Crews tell this black rubber cable connector from other sizes by a white mark that shows from every side. The mark sits on a round leg, 47 mm across, between two raised beads that stand 12 mm apart and about 0.6 mm high, and it goes on from the cable's end over tabs that measure 48.4 mm across. It lives in a damp outdoor cabinet on a leg that warms with the cable, must stay put without adhesive, and is needed 100,000 times a year.

Paint would crack on rubber that flexes, so the mark is a separate ring of white EPDM that moves with the leg.

It has one plain section, so it is cut from extruded tube and needs no mould. The bore is 46 mm, 1 mm under the leg, and this 2% stretch holds it without glue. Passing the 48.4 mm tabs takes only 5%.

The length is 12 mm, which fills the space between the beads and keeps the ring from creeping along the leg. The wall is 1.8 mm, so the ring stands higher than the beads and shows from the side.

The part in CadQuery (millimetres):

```python
"""Band."""

import cadquery as cq

LEG_R = 23.5
BAND_TOP = 79.5
BAND_END = 91.5
BAND_THICK = 1.3
BAND_GRIP = 0.5  # stretch

result = (
    cq.Workplane("XY")
    .circle(LEG_R + BAND_THICK)
    .circle(LEG_R - BAND_GRIP)
    .extrude(BAND_END - BAND_TOP)
)
```
